- Fills the gap between an engine's oil filler and the plastic housing round it, so that spilt oil stays out of the housing and can be wiped up.
- Datum: filler axis and the filler's top face. The filler is a round metal neck, 30 mm across.
- Its screw cap has a 36 mm flange that seats on the top face; fingers must reach the cap.
- The housing's outer face lies 16 mm further out, 2.8 mm thick. Its window has corners at (-22, -27), (27, -25), (29, 41), (14, 46), (-10, 38) and (-22, 17) mm from the axis, rounded 5 to 8 mm.
- The engine sits on a backpack blower. While this stands, the filler points level to the rear and the second coordinate runs up; laid on its harness, the blower has its filler pointing up. A vent slot opens in the housing 12 mm below the window.
- The neck reaches 100 °C. Engine oil, petrol, rain, vibration.
- 30,000 a year; fitted by hand, and removable.

Oil at 100 °C and a part that must grip two neighbours point to moulded NBR rubber.

It is a well with an open top. A 2 mm rim lies on the housing and overlaps the window by 2.6 mm, which covers the joint. The walls follow the window's outline, 0.2 mm larger all round so that they press into it, and taper 2° toward the floor. They are a little under 2 mm thick, close to the floor's 2 mm, so the rubber cures evenly.

The floor lies 2 to 4 mm below the filler's top face. The cap's flange therefore seats on metal and never on rubber. A 29 mm hole in the floor stretches over the 30 mm neck and seals there.

Oil that misses the filler collects in the well only while the blower lies on its harness, filler up. While it stands, the well lies on its side and its lower wall falls 2° toward the rim, so oil would run out and down into the vent slot. The manual must therefore have the blower laid down before the cap is opened, and the well wiped out before the blower is stood up again. The mould parts under the rim, and nothing in the shape is undercut.

The part in CadQuery (millimetres):

```python
"""Oil surround.

The origin is on the crank's axis: the filler's axis is at OIL_AT, and its top face at z = 180.
Z points out of the housing, and Y up while the blower stands.
"""

import cadquery as cq

HOUSING_BACK = 196
OIL_WINDOW, OIL_AT, OIL_Z = [(50, -46, 5), (99, -44, 5), (101, 22, 6), (86, 27, 8), (62, 19, 8), (50, -2, 8)], (72, -19), 176


def outline(points):
    """A closed outline through corners (x, y, radius)."""
    corners = [(x, y) for x, y, _ in points]
    sketch = cq.Sketch().polygon(corners + corners[:1])
    for x, y, r in points:
        sketch = sketch.reset().vertices(cq.selectors.NearestToPointSelector((x, y, 0))).fillet(r)
    return sketch.reset().faces().val().outerWire()


def prism(points, height, draft, inset):
    """The outline, moved in by inset and extruded up from z = 0; it narrows by the draft."""
    return (
        cq.Workplane("XY")
        .add(outline(points))
        .toPending()
        .offset2D(-inset)
        .extrude(height, taper=draft)
    )


flange = prism(OIL_WINDOW, 2, 10, -2.6).translate((0, 0, HOUSING_BACK))
body = prism(OIL_WINDOW, HOUSING_BACK - OIL_Z, 2, -0.2).mirror("XY").translate((0, 0, HOUSING_BACK))
recess = prism(OIL_WINDOW, HOUSING_BACK - OIL_Z, 2, 1.6).mirror("XY").translate((0, 0, HOUSING_BACK + 2))
opening = cq.Workplane("XY", origin=(*OIL_AT, OIL_Z)).circle(29 / 2).extrude(2)

result = flange.union(body).cut(recess).cut(opening)
```
